Seven small keys ring a large one on a toy's handset. This brief covers the large one, which a child's thumb presses to work a switch beneath. One per handset, 100,000 a year.

Heights start at the top of the switch's button, z = 0, on the key's axis.

- Switch: button 3.4 mm across, 0.25 mm travel, 1.6 N.
- Handset shell: a 14 mm round hole, inner face at z = 1.4, outer face at z = 3.3.
- A rib under the shell, 1 mm wide, begins 7.05 mm from the axis and hangs down past z = 0. It is there to stop the key from turning.
- The small keys' flanges begin 8.4 mm from the axis.
- The key must not fall out, and the shell must never hold it down on the switch.
- It should be easy to find by touch, and white all through, so that wear does not show.

White all through means coloured plastic, not paint, so the key is moulded in white ABS.

The cap is 13.6 mm across, which leaves 0.2 mm all round in the hole. It rises to z = 5.3, 2 mm above the shell, with its upper edge rounded by 0.9 mm for the thumb.

A flange under the shell keeps it in. At 15.4 mm across it still clears the small keys by 0.7 mm. It is 0.9 mm thick in a space of 1.4 mm; the 0.5 mm left over means that moulding errors cannot press the key on its switch. A notch 1.4 mm wide in the flange takes the rib and stops the key from turning.

A solid cap this size would sink on top as it cools, so it is hollow, with walls of about 1.2 mm and a 1.5 mm top. A 2.4 mm stem in the middle meets the button. A thumb that presses more than 1.2 mm off centre first tips the cap, by about 3 degrees, until the far side of the flange meets the shell. The stem's edge, 1.2 mm from the axis and still on the button, then works the switch.

The model, in CadQuery:

```python
"""Middle key. The top of the switch's button, z = 0 in the brief, is at z = 23.3 here."""

import math
import cadquery as cq

WALL = 1.5
DRAFT = 1.0
PLAY = 0.2
BOARD_T = 1.2
MID_KEY_D = 13.6
KEY_TOP = 28.6
KEY_BOARD_Z = 19
TACT = (6, 2.2, 3.1)

KEY_SEAT = KEY_BOARD_Z + BOARD_T + TACT[2]
KEY_FLANGE, KEY_FLANGE_T, KEY_PLAY = 0.9, 0.9, 0.5  # with this play the shell can't hold a key down
CEILING = KEY_SEAT + KEY_FLANGE_T + KEY_PLAY
KEY_RIB_W = 1
d = MID_KEY_D


def less(z):
    """How much the draft takes off a radius between the seat and z."""
    return (z - KEY_SEAT) * math.tan(math.radians(DRAFT))


flange_top = KEY_SEAT + KEY_FLANGE_T
roof = KEY_TOP - WALL

cap = (
    cq.Workplane("XZ")
    .polyline([
        (0, KEY_SEAT),
        (1.2, KEY_SEAT),
        (1.2 + less(roof), roof),
        (d / 2 - 1.2 - less(roof), roof),
        (d / 2 - 1.2, KEY_SEAT),
        (d / 2 + KEY_FLANGE, KEY_SEAT),
        (d / 2 + KEY_FLANGE, flange_top),
        (d / 2 - less(flange_top), flange_top),
        (d / 2 - less(KEY_TOP), KEY_TOP),
        (0, KEY_TOP),
    ])
    .close()
    .revolve(360, (0, 0), (0, 1))
    .faces(">Z")
    .edges()
    .fillet(0.9)
)

# the notch in the flange for the shell's rib
notch = cq.Workplane("XY", origin=(d / 2 + 0.05, 0, KEY_SEAT)).box(
    d / 2 - 0.05, KEY_RIB_W + 2 * PLAY, CEILING - KEY_SEAT, centered=(False, True, False)
)

result = cap.cut(notch)
```
